Design the outer wall of a double-walled coffee pot, 20,000 a year, with upright fluting at 3.5 to 4.5 mm pitch and a bright finish. Heights are from the table. An inner vessel hangs on its top by a flange of 49.5 mm radius, underside at 208 mm, with a neck of 48 mm radius below it. At the bottom it is welded under a base flange of 49.5 mm radius, underside at 5.5 mm, whose foot is 45.5 mm in radius with a 1.2 mm bend. A V-shaped spout neck passes through it, lowest point at 182 mm, 42 degrees between its sides, 2 mm keel radius. Opposite, a round-ended 12 x 5 mm handle root enters at 176 mm. Behind that, a curved plate of 50.6 mm outer radius is welded along upright edges 15 mm either side of centre and brings in 3 N m. The space inside must stay sealed against wash water.

The wall is 0.5 mm stainless 304, 104 mm across and 203 mm high. It is deep drawn as a plain cup, then ribbed radially in a segmented tool, so the show face isn't scraped.

There are 84 ribs, 3.9 mm apart. An even count puts a groove at both spout and handle, and the fourth groove either side of the handle falls 15 mm from centre, where the plate's edges need a seat. The backs of the grooves lie at 50.6 mm radius to suit the plate.

Both ends turn in over a 1.5 mm round to flat lips. The top lip opens to 48.4 mm radius, just clear of the vessel's neck, and gives the flange a 1.1 mm lap. The lower lip opens to 47.5 mm, clear of the foot's bend, with a 2 mm lap. The base's flange is too wide for either opening, so the lower end stays straight until the base is in, and is then turned in under the flange. Both laps can be welded from outside.

The notch matches the spout neck. The handle slot is 0.1 mm larger than the root. Both are pierced after forming, so the draws can't distort them.

The part in CadQuery (millimetres):

```python
"""Shell."""

import cadquery as cq
from math import cos, radians, sin, sqrt, tan

BODY_R, RIM_Z, RIM_ROUND = 52, 208, 1.5
RIBS, RIB_R, GROOVE_R = 84, 2, 0.5
WALL = 0.5  # shell and liner
TOP_LIP_R = 48.4
LOW_LIP_R = 47.5
TOP_Z = RIM_Z + WALL
FOOT_H = 5
SPOUT_TIP, SPOUT_LEAN, BEAK_ANGLE, KEEL_R = 67, 27, 80, 2
NOTCH_Z, NOTCH_ANGLE = RIM_Z - 26, 42  # its straight neck lies in the shell's notch and butts on the liner
HANDLE_Z = 176
HANDLE_W, HANDLE_T = 12, 5
HANDLE_PLAY = 0.1


def polar(radius, angle):
    return cq.Vector(radius * cos(radians(angle)), radius * sin(radians(angle)), 0)


HALF_RIB = 180 / RIBS
RIB_CENTRE = BODY_R - RIB_R
GROOVE_CENTRE = RIB_CENTRE * cos(radians(HALF_RIB)) + sqrt((RIB_R + GROOVE_R) ** 2 - (RIB_CENTRE * sin(radians(HALF_RIB))) ** 2)
NECK_KEEL = cq.Plane(origin=(BODY_R, 0, NOTCH_Z), xDir=(0, 1, 0), normal=(1, 0, 0))
BEAK_KEEL = cq.Plane(origin=(SPOUT_TIP, 0, TOP_Z), xDir=(0, 1, 0), normal=(sin(radians(SPOUT_LEAN)), 0, cos(radians(SPOUT_LEAN))))


def ribbed(plane, inset):
    """The outline of the ribs, so far in from their outer face."""
    def flank(angle, side):
        rib, groove = polar(RIB_CENTRE, angle), polar(GROOVE_CENTRE, angle + side * HALF_RIB)
        return rib + (groove - rib).normalized() * (RIB_R - inset)

    start = flank(HALF_RIB, -1)
    outline = plane.moveTo(start.x, start.y)
    for angle in (HALF_RIB * (2 * i + 1) for i in range(RIBS)):
        outline = (
            outline
            .threePointArc(polar(BODY_R - inset, angle), flank(angle, 1))
            .threePointArc(polar(GROOVE_CENTRE - GROOVE_R - inset, angle + HALF_RIB), flank(angle + 2 * HALF_RIB, -1))
        )
    return outline.close()


def shell_form(inset):
    """The ribbed cylinder with its rounded ends, so far in from its outer face."""
    return (
        ribbed(cq.Workplane("XY", origin=(0, 0, FOOT_H + inset)), inset)
        .extrude(RIM_Z - FOOT_H - 2 * inset)
        .faces("|Z").edges()
        .fillet(RIM_ROUND - inset)
    )


def vee(keel, angle, height):
    """A sharp V-shaped prism, one keel radius inside the spout's outer face."""
    spread = height * tan(radians(angle / 2))
    return (
        cq.Workplane(keel)
        .polyline([(0, KEEL_R), (spread, KEEL_R + height), (-spread, KEEL_R + height)])
        .close()
        .extrude(BODY_R, both=True)
    )


def spout_form(inset):
    """The beak and its neck, so far in from their outer face."""
    neck = vee(NECK_KEEL, NOTCH_ANGLE, RIM_Z + 10 - NOTCH_Z - KEEL_R)
    core = vee(BEAK_KEEL, BEAK_ANGLE, BODY_R).intersect(neck).solids()
    return core.shell(KEEL_R - inset).union(core)


shell = shell_form(0).cut(shell_form(WALL))
for z, lip in ((RIM_Z, TOP_LIP_R), (FOOT_H + WALL, LOW_LIP_R)):
    shell = shell.cut(cq.Workplane("XY", origin=(0, 0, z)).circle(lip).extrude(-2 * WALL))
shell = shell.cut(spout_form(0))
handle_slot = (
    cq.Workplane("YZ")
    .center(0, HANDLE_Z)
    .slot2D(HANDLE_W + HANDLE_PLAY, HANDLE_T + HANDLE_PLAY)
    .extrude(-BODY_R)
)
shell = shell.cut(handle_slot)

result = shell
```
